This plate closes the front of an electrolyser stack and presses its cells together; 1,000 are needed a year, for a damp cabinet with a bay 130 mm wide. Measured from the plate's centre, eight M8 bolts stand at the corners and mid-sides of a 92 mm square and must centre the plate, each pulling 1,260 N through a 16 mm washer against cells that push back over the middle 67.6 mm square, while an insulating tube of 10 mm outside on each bolt enters the inner face by 6.4 to 6.8 mm, unseen during assembly, and must be stopped there. Three fittings with G1/8 studs, 6 mm long, screw in from the front at (−23, −44), (23, 44) and (−23, 44), and their tips must press on rubber collars of 8.6 mm diameter that reach 2.4 mm into the same bores from behind, where a rubber sheet 116 mm square seals on the inner face.

The plate must stay flat under 10 kN and take threads in the damp, so I choose stainless 304, laser cut from 8 mm stock. The inner face is milled flat, because the rubber seals on it; that leaves 7.8 mm.

Bending across the middle is (3 × 1,260 × 46 − 5,040 × 17) / (95 × 7.8² / 6) = 92 MPa, under half of yield. The same thickness leaves 1.8 mm behind the stud tips, so each squeezes its 2.4 mm collar by 0.6.

Each bolt hole is stepped. A counterbore of 11.5 mm gives the tube 0.75 mm a side to find its way in. At the outer face a land 1 mm thick with an 8.5 mm hole centres the plate on the bolt and stops the tube.

The plate is 118 mm square, 1 mm beyond the rubber all round, with 14 mm corners. At least 6.8 mm of metal stays outside the counterbores. The rims of both faces and the mouths of the counterbores have 0.5 mm chamfers.

CAD program (OpenSCAD, mm):

```openscad
// Front end plate. Its ports are named by laser marks, which are not drawn.

$fn = 96;
eps = 0.01;

END = 118;
END_R = 14;
END_CHAMFER = 0.5;
END_T = 7.8;
BOLT_PITCH = 46;
BOLT_HOLE = 8.5;
BOLT_LAND = 1;  // a land at the outer face centres the plate on the bolts and stops the sleeves
ENTRY_HOLE = 11.5;  // in pieces that the sleeves run into
PORT_X = BOLT_PITCH / 2;
PORT_Y = 44;
PORT_D = 9.73;
CORNERS = [for (p = [[1, 1], [-1, 1], [-1, -1], [1, -1]]) p * BOLT_PITCH];
SIDES = [for (p = [[0, 1], [-1, 0], [0, -1], [1, 0]]) p * BOLT_PITCH];
BOLTS = concat(CORNERS, SIDES);
PORTS = [for (p = [[-1, -1], [1, 1], [-1, 1]]) [p.x * PORT_X, p.y * PORT_Y]];

module rounded_square(side, radius) {
    offset(r = radius)
        square(side - 2 * radius, center = true);
}

// A rounded square, chamfered around both faces.
module plate_blank() {
    hull() {
        linear_extrude(END_T)
            rounded_square(END - 2 * END_CHAMFER, END_R - END_CHAMFER);
        translate([0, 0, END_CHAMFER])
            linear_extrude(END_T - 2 * END_CHAMFER)
                rounded_square(END, END_R);
    }
}

// A bolt hole that widens for the sleeve, with a chamfer at the inner face.
module bolt_cutter() {
    translate([0, 0, -eps]) {
        cylinder(h = END_T + 2 * eps, d = BOLT_HOLE);
        cylinder(h = END_T - BOLT_LAND + eps, d = ENTRY_HOLE);
        cylinder(h = END_CHAMFER + eps, r1 = ENTRY_HOLE / 2 + END_CHAMFER + eps, r2 = ENTRY_HOLE / 2);
    }
}

// It stands on its inner face.
module rear_end_plate() {
    difference() {
        plate_blank();
        for (p = BOLTS)
            translate(p) bolt_cutter();
    }
}

difference() {
    rear_end_plate();
    for (p = PORTS)
        translate([p.x, p.y, -eps])
            cylinder(h = END_T + 2 * eps, d = PORT_D);
}
```
